This plate closes the bottom of a satellite's attitude housing and passes the housing's load to three supports. One is needed a year. Positions are in mm from its centre.

- Outline shared with the posts and roof: 600 (x) by 552 (y), corners of radius 40.
- Corner posts above have M6 threads at (±281, ±257).
- Side walls, 12 thick, have M5 threads in their lower edges at y ±270, x ±50 and ±150.
- End walls, 5 thick, stand on the plate between the posts, with their middles at x ±297.5. They aren't screwed to it.
- Supports below are 130 x 30 pads, centred at radius 264, at 60, 180 and 300 degrees. Each has two M6 threads 40 apart.
- A reaction wheel above, at (170, 0), has six M4 clearance holes at radius 80.5, the first at 30 degrees. Its lead comes down 31 off centre.
- A control unit above has M5 clearance holes at x -225 and -75, y ±140.
- Cable sleeves of 48 outside diameter pass at (0, -60), (200, -120) and (225, -236).
- A blanket, 3 thick, is bonded underneath, with openings round the supports and the heads of the side walls' screws.
- Launch puts up to 5.5 kN upward on one support.

The floor is a flat plate with many holes, so it is laser-cut from 8 mm 6061-T6 and drilled in a jig. One a year repays no casting pattern.

Thickness comes from the supports. The pads at 60 and 300 degrees lie 41 mm inside the side walls' middle. Over a pad's 130 mm length, 5.5 kN x 41 mm gives 163 MPa. At 6 mm it would be 289 MPa, above the alloy's yield of about 276. The pad at 180 degrees presses the plate against an end wall only 33.5 mm away, so it bends the plate less.

Post screws are countersunk from below and support screws from above, so both faces stay flat where blanket and equipment lie. The wheel and control unit screw into threads cut through the plate, which need no nuts underneath. A 76 mm hole under the wheel passes its lead and saves weight. The three cable holes are 48 mm, to take their sleeves.

The part in build123d (millimetres):

```python
"""Housing floor."""

import math
from build123d import *

PITCH = {3: 0.5, 4: 0.7, 5: 0.8, 6: 1, 8: 1.25}
CLEARANCE = {2.9: 3.4, 3: 3.4, 4: 4.5, 5: 5.5, 6: 6.6, 8: 9}
SUNK_HEAD = 2.24
CONTROL_UNIT, CONTROL_UNIT_X = (170, 260, 80), -150
UNIT_FOOT = 20
SHAFT_Z = 2335
HOUSING_L = 600
HOUSING_W = 552
HOUSING_H = 370
HOUSING_CORNER_R = 40
FLOOR_T = 8
FLOOR_Z = SHAFT_Z - HOUSING_H / 2
SIDE_WALL_T, WALL_EDGE_SCREW_XS = 12, (-150, -50, 50, 150)  # the side walls carry the paddles, and are screwed to floor and roof too
POST_PORT = 21
TRUSS_R = 285
TRUSS_ANGLES = (60, 180, 300)
TRUSS_PIN_H = 22
EYE_W = 12
LUG_W = 30
LUG_SCREW_STEP = 40
FLOOR_HOLE_D = 48
WHEEL_SCREW_R = 80.5
WHEEL_WALL_HOLE_D = 76
YAW_WHEEL_X = 170
UP = (Align.CENTER, Align.CENTER, Align.MIN)
DOWN = (Align.CENTER, Align.CENTER, Align.MAX)
FLIP, CUT = Rot(180, 0, 0), Mode.SUBTRACT


def polar(r, angle):
    return r * math.cos(math.radians(angle)), r * math.sin(math.radians(angle))


def ring_of(r, count, start=0, centre=(0, 0)):
    return [(centre[0] + x, centre[1] + y) for x, y in (polar(r, start + k * 360 / count) for k in range(count))]


def corners(w, h, centre=(0, 0)):
    return [(centre[0] + i * w / 2, centre[1] + j * h / 2) for i in (-1, 1) for j in (-1, 1)]


def over(points, z=0):
    """Screw places on a joint face, with the heads toward +z."""
    return [Pos(x, y, z) for x, y in points]


def under(points, z=0):
    return [Pos(x, y, z) * FLIP for x, y in points]


def facing(origin, way, x=None):
    return Location(Plane(origin=origin, x_dir=x, z_dir=way))


def moved(at, places):
    return [at * place for place in places]


def plan(places):
    return [(place.position.X, place.position.Y) for place in places]


def bay(angle, out, z=0, across=0):
    """A frame that faces outward at an angle round the centre: x across, y up, z outward."""
    return Rot(0, 0, angle) * facing((out, across, z), (1, 0, 0), (0, 1, 0))


def outline(points, on=Plane.XY):
    """A polygon; a third number rounds that corner."""
    with BuildSketch(on) as sketch:
        Polygon(*[p[:2] for p in points], align=None)
        for p in points:
            if len(p) > 2 and p[2]:
                fillet(sketch.vertices().sort_by_distance((*p[:2], 0))[0], p[2])
    return sketch.sketch


def rectangle_at(x0, x1, y0, y1, z):
    return [(x0, y0, z), (x1, y0, z), (x1, y1, z), (x0, y1, z)]


def plate(sketch, t, way=(0, 0, 1), mode=Mode.ADD):
    extrude(sketch, amount=t, dir=way, mode=mode)


def block(x0, x1, y0, y1, z0, z1, r=0, mode=Mode.ADD):
    plate(outline([(x, y, r) for x, y, _ in rectangle_at(x0, x1, y0, y1, 0)], Plane.XY.offset(z0)), z1 - z0, mode=mode)


def slab(w, l, z0, z1, r=0, at=(0, 0), mode=Mode.ADD):
    block(at[0] - w / 2, at[0] + w / 2, at[1] - l / 2, at[1] + l / 2, z0, z1, r, mode)


def rounds(places, d, z0, z1, mode=Mode.ADD):
    with Locations(*[place * Pos(0, 0, z0) for place in places]):
        Cylinder(d / 2, z1 - z0, align=UP, mode=mode)


def bore(d, z0, z1, at=(0, 0)):
    rounds(over([at]), d, z0, z1, CUT)


def holes(places, d, z0, z1):
    rounds(places, d, z0, z1, CUT)


def clearance(places, size, grip):
    holes(places, CLEARANCE[size], 0, grip)


def countersunk(places, size, grip):
    clearance(places, size, grip)
    with Locations(*[place * Pos(0, 0, grip) for place in places]):
        Cone(size / 2, SUNK_HEAD * size / 2, (SUNK_HEAD - 1) * size / 2, align=DOWN, mode=CUT)


def tapped(places, size, depth, blind=True):
    """A thread under the joint face; a blind one is drilled three pitches deeper."""
    holes(places, size, -depth, 0)
    if blind:
        holes(places, size - PITCH[size], -depth - 3 * PITCH[size], -depth)


def unit_feet(size):
    return corners(size[0] - UNIT_FOOT, size[1] + UNIT_FOOT)


LUGS = [bay(angle, TRUSS_R - EYE_W / 2, FLOOR_Z - TRUSS_PIN_H) for angle in TRUSS_ANGLES]
LUG_SCREWS = [facing((side * LUG_SCREW_STEP / 2, TRUSS_PIN_H, -LUG_W / 2), (0, 1, 0)) for side in (-1, 1)]
POST_CENTRE = (HOUSING_L / 2 - HOUSING_CORNER_R, HOUSING_W / 2 - HOUSING_CORNER_R)
POST_PORTS = corners(2 * (POST_CENTRE[0] + POST_PORT), 2 * (POST_CENTRE[1] + POST_PORT))
WALL_EDGE_POINTS = [(x, side * (HOUSING_W - SIDE_WALL_T) / 2) for side in (-1, 1) for x in WALL_EDGE_SCREW_XS]
WHEEL_SCREWS = ring_of(WHEEL_SCREW_R, 6, 30)
FLOOR_LOOM_HOLES = [(0, -60), (200, -120), (225, -236)]


def housing_plate():
    slab(HOUSING_L, HOUSING_W, 0, FLOOR_T, HOUSING_CORNER_R)
    clearance(over(WALL_EDGE_POINTS), 5, FLOOR_T)


with BuildPart() as floor:
    housing_plate()
    countersunk(under(POST_PORTS, FLOOR_T), 6, FLOOR_T)
    countersunk(over([p for at in LUGS for p in plan(moved(at, LUG_SCREWS))]), 6, FLOOR_T)
    tapped(moved(Pos(YAW_WHEEL_X, 0, FLOOR_T), over(WHEEL_SCREWS)), 4, FLOOR_T, False)
    bore(WHEEL_WALL_HOLE_D, 0, FLOOR_T, (YAW_WHEEL_X, 0))
    holes(over(FLOOR_LOOM_HOLES), FLOOR_HOLE_D, 0, FLOOR_T)
    tapped(moved(Pos(CONTROL_UNIT_X, 0, FLOOR_T), over(unit_feet(CONTROL_UNIT))), 5, FLOOR_T, False)

result = floor.part
```
